This hub joins a moulded spur gear to a steel shaft in a model car's drive. All distances run rearward from the gear's front face.

The gear has a 3 mm web from 1.5 to 4.5 mm, with a 12.1 mm bore and three 3.4 mm holes on a 19 mm circle. On both sides the web lies in a recess 35 mm in diameter. The shaft is 5 mm in diameter and has a flat, 2 mm from its axis, between 8 and 16 mm.

The joint carries 0.93 Nm at full power, in both directions, and the gear must run true. An owner must be able to take the hub off the shaft with a hex key and change a worn gear. Dust gets everywhere. We make 800 cars a year with one hub each.

Running true comes first, so the hub has a 12 mm spigot, 3 mm long, that fills the web's bore. It is turned from 7075 aluminium and its 5.02 mm bore is reamed.

Behind the spigot, a flange 25 mm across and 4 mm thick backs the web and fits inside the recess. Three M3 holes are tapped through it on the gear's 19 mm circle. Each screw carries 930 / (3 x 9.5) = 33 N. With the hub off the shaft, a worn gear is changed by undoing these three screws.

The 12 mm barrel runs on to 15.5 mm. An M4 set screw sits at 12 mm, in the middle of the shaft's flat. The flat is 3 mm wide and the screw's flat point 2.5 mm, so the torque can put about 930 / 1.25 = 740 N on the screw. The barrel's wall gives its thread 3.5 mm of length.

The model, in CadQuery:

```python
"""Spur hub."""

import cadquery as cq

SPUR_SCREW_R = 9.5
WEB_FROM = 1.5
WEB_TO = 4.5
FLANGE_TO = 8.5
SPUR_HUB_TO = 15.5
SPUR_SET_Z = 12

# flange with three M3 screw holes
flange = (
    cq.Workplane("XY", origin=(0, 0, WEB_TO))
    .circle(12.5)
    .polarArray(SPUR_SCREW_R, 30, 360, 3)
    .circle(3 / 2)
    .extrude(FLANGE_TO - WEB_TO)
)

# M4 set screw, through the +y wall into the bore
set_screw = cq.Workplane("XZ", origin=(0, 0, SPUR_SET_Z)).circle(4 / 2).extrude(-7)

result = (
    cq.Workplane("XY", origin=(0, 0, WEB_FROM))
    .circle(6)
    .extrude(SPUR_HUB_TO - WEB_FROM)
    .union(flange)
    .faces(">Z")
    .workplane(origin=(0, 0, 0))
    .hole(2 * 2.51)
    .cut(set_screw)
)
```
